Six cable connectors end a robot's moving harness and need a fixed place in its outer arm, where nothing may swing into the belts; 500 robots a year need one such holder each. It hangs from a horizontal steel tongue, 30 mm wide, that spans y = −36 to −3 mm and has two M4 threads at y = −28 and −16. The connectors snap from above into 14 × 9.2 mm openings in 2 mm sheet, need 12 mm of pitch, and must sit 46 mm below the tongue's underside, in a row from y = −28 to 32. Motors leave a gap 40 mm wide in x, and the arm's walls stand at y = ±54. Plugging in a lead pushes or pulls with about 20 N.

The connectors call for 2 mm sheet, so the whole holder is one strip of it: mild steel, cut by laser, bent twice into a C and zinc plated. The short upper flange screws to the tongue, the web drops at y = −41, past the tongue's edge, and the long deck carries the six openings.

The strip is 30 mm wide, 5 mm clear of the motors on each side, with 8 mm of metal beside each opening. A 20 N push at the far connector bends the deck most at the first opening: 20 × 65 / 10.7 = 120 MPa, about half the steel's yield.

The two M4 screws sit straight above the first two openings. Screw and driver pass up through them before the connectors go in, so the deck needs no extra holes. Inside bend radii are 2 mm, equal to the sheet.

The part in build123d (millimetres):

```python
"""Connector plate. It hangs under the tongue and holds the six connectors at which the moving harness ends."""

from build123d import *

CLEAR = {2.5: 2.9, 3: 3.4, 4: 4.5, 5: 5.5, 6: 6.6}
GASKET_GAP = 0.8
ARM_H = 114
COVER_WALL = 3
TOP_H = 53 - GASKET_GAP
SWIVEL_PLATE_T = 5
TONGUE_Z = ARM_H + GASKET_GAP + TOP_H - COVER_WALL - SWIVEL_PLATE_T
RACK_Z = 113
RACK_W = 30
RACK_T = 2
RACK_BACK = -41
RACK_ENDS = (41, -8)
RACK_YS = [12 * k - 28 for k in range(6)]
RACK_CUT = (14, 9.2)
RACK_SCREWS = [(0, y) for y in RACK_YS[:2]]  # a driver reaches them through two of the cut-outs


def at(spots, z=0, turn=Location()):
    return [Pos(x, y, z) * turn for x, y, *_ in spots]


def bore(places, d, depth):
    """Flat-ended holes that run down the z of each place."""
    add([Solid.make_cylinder(d / 2, depth, Plane.XY.offset(-depth)).moved(place) for place in places], mode=Mode.SUBTRACT)


def rack_cuts():
    with BuildSketch() as cuts:
        with Locations(*[(0, y) for y in RACK_YS]):
            Rectangle(*RACK_CUT)
    return cuts.sketch


t, top, (deck, flange) = RACK_T, TONGUE_Z - RACK_Z, RACK_ENDS
with BuildPart() as plate:
    with BuildSketch(Plane.YZ) as section:
        Polygon((deck, -t), (deck, 0), (RACK_BACK, 0), (RACK_BACK, top - t), (flange, top - t), (flange, top), (RACK_BACK - t, top), (RACK_BACK - t, -t), align=None)
        fillet(section.vertices().group_by(Axis.X)[0], 2 * t)
        fillet(section.vertices().filter_by(lambda v: abs(v.X - RACK_BACK) < 0.01), t)
    extrude(amount=RACK_W / 2, both=True)
    extrude(rack_cuts(), -t, mode=Mode.SUBTRACT)
    bore(at(RACK_SCREWS, top), CLEAR[4], t)

result = plate.part
```
